Plates ride on this tray between the two uprights of a serving robot. Datum: midway between its two seats, at the level of the tray's underside.
- The seats are 385 mm apart at the foot, and their faces lean outward 10 degrees. Each is 76.2 mm long between two ears.
- Each seat has two M5 threads square to its face, 54 mm apart and 12.5 mm up the slope.
- Room: 230 mm ahead, 220 behind, and 392 between the uprights, but only 377 between the ears of one seat and those of the other.
- It carries 10 kg, which may stand 159 mm ahead of the datum.
- Dishes must not slide off the front or the back when the robot stops.
- It is wiped many times a day, and has no sharp edges.
- 4,500 a year. A straight driver must reach the screws from inside the tray.

One sheet with four bent lips does the whole job, so I laser and bend it from 5052-H32, which bends without cracking, and powder coat it. At 4,500 a year a press tool for this size is hard to justify. The four screw holes start only 2.9 mm above the bends, where bending would pull them out of shape, so they are drilled afterwards.

The floor is 370 mm wide, and 426 mm long over the end lips. Lips 18 mm high stand at front and back, over the full 370 mm. Lips only 236 long would leave 67 mm of the floor's width open beside each end, where a bowl or glass under 134 mm across can slide off. They would also need bend reliefs, which leave four square corners, sharp enough to hurt a hand that wipes; at full width there are none. The end lips still pass between the seats' ears, with 3.5 mm a side. The side lips are 75.6 mm long and drop between those ears. They lean out with the seats, so each screw's head faces slightly upward across the tray and a driver passes over the far lip. Their length leaves room for the coating, 0.08 mm a face: at 76 mm it would take all but 0.04 mm of their play between the ears, less than the laser holds, and at 75.6 mm it leaves 0.44. They are bent to 384.5 mm across the foot, so that they don't wedge in the leaning seats; the screws draw them home.

The load bends the floor between its seats: 98 N x 385 / 4 = 9.4 N m. Standing 159 mm ahead, it also twists each side with 98 N x 159 / 2 = 7.8 N m. If only a strip as long as the side lips carried both, 4 mm of thickness would see 47 MPa in bending and 19 MPa in shear, together 57 MPa, under a third of yield. At 3 mm the front edge would sag 2.4 times as much. The edges are broken 0.3 mm, for hands and for the coating.

CAD program (build123d, mm):

```python
"""Tray. The front faces -y; the origin lies at the level of the underside, 6 mm ahead of the brief's datum."""

from build123d import *

SIDES = (1, -1)
EDGE_BREAK = 0.3  # brushed on large sheet pieces
FAR = 300  # reaches beyond the whole tray
TRAY_W, TRAY_L, TRAY_T = 370, 426, 4
TRAY_LIP, TRAY_SIDE_LIP, TRAY_AHEAD = 18, 75.6, 6  # the side lips have room for their coating between the seats' ears
TRAY_LIP_X, TRAY_FLARE = 192.25, 10  # the side lips lean out, so a driver on their screws passes over the far lip
TRAY_SCREW_UP, TRAY_SCREW_PITCH, TRAY_HOLE = 12.5, 54, 5.8


def rounded(points, radii):
    """A polygon whose corners have the given radii (0: sharp)."""
    with BuildSketch() as shape:
        with BuildLine():
            Polyline(*points, close=True)
        make_face()
        for point, radius in zip(points, radii):
            if radius:
                fillet(shape.vertices().sort_by_distance((*point, 0))[0], radius)
    return shape.sketch.face()


def both(points):
    """An outline from its half at +x."""
    return points + [(-x, y) for x, y in points[::-1]]


def folded(points, t):
    """The section of bent sheet: points follow one face, the metal lies to their left, and each bend has an inner radius of t."""
    line = [Vector(*p) for p in points]
    ways = [(b - a).normalized() for a, b in zip(line, line[1:])]
    normals = [Vector(-w.Y, w.X) for w in ways]
    shifts = [normals[0], *((a + b) / (1 + a.dot(b)) for a, b in zip(normals, normals[1:])), normals[-1]]
    radii = [0, *(2 * t if a.cross(b).Z > 0 else t for a, b in zip(ways, ways[1:])), 0]
    other = [(p + s * t) for p, s in zip(line, shifts)]
    return rounded([(p.X, p.Y) for p in line + other[::-1]], radii + [r and 3 * t - r for r in radii[::-1]])


def lip_face(reach, flare):
    """The outer face of a lip at y = reach, from its foot: y runs up the lip, and z points into the tray."""
    return Plane(Pos(0, reach) * Rot(90 - flare, 0, 0))


def tray_lip(reach, length, flare=0):
    """A lip bent up at y = reach."""
    face = lip_face(reach, flare)
    top = face.from_local_coords((0, TRAY_LIP, 0))
    with BuildPart() as lip:
        extrude(Plane.YZ * folded([(reach - 3 * TRAY_T, 0), (reach, 0), (top.Y, top.Z)], TRAY_T), amount=length / 2, both=True)
        extrude(face * rounded(both([(length / 2, -TRAY_LIP), (length / 2, 2 * TRAY_T + 1.5), (length / 2 - 6, TRAY_LIP)]), [0, 0, 7, 7, 0, 0]), amount=FAR, both=True, mode=Mode.INTERSECT)
    return lip.part


def tray_screws():
    """Where the screws pass the outer face of the side lip at +x; z points into the tray."""
    return [Rot(0, 0, -90) * lip_face(TRAY_LIP_X, TRAY_FLARE).location * Pos(k * TRAY_SCREW_PITCH / 2, TRAY_SCREW_UP) for k in SIDES]


def tray_blank():
    with BuildPart() as tray:
        with BuildSketch():
            Rectangle(TRAY_W, TRAY_L - 6 * TRAY_T)  # up to the feet of the end lips, which run its full width
        extrude(amount=TRAY_T)
        with PolarLocations(0, 2):
            add(tray_lip(TRAY_L / 2, TRAY_W))
        with Locations((0, TRAY_AHEAD)), PolarLocations(0, 2, 90):
            add(tray_lip(TRAY_LIP_X, TRAY_SIDE_LIP, TRAY_FLARE))
        with Locations((0, TRAY_AHEAD)), PolarLocations(0, 2), Locations(*tray_screws()):
            Hole(TRAY_HOLE / 2, TRAY_T)
    return tray.part


blank = tray_blank()
t = TRAY_T

with BuildPart() as sheet:
    add(blank)
    skins = sheet.faces().filter_by(lambda face: face.area > t * sum(edge.length for edge in face.edges()) / 2)
    cut = (sheet.faces() - skins).edges()
    chamfer([edge for edge in skins.edges() if edge in cut and not edge.is_closed], EDGE_BREAK)

result = sheet.part
```
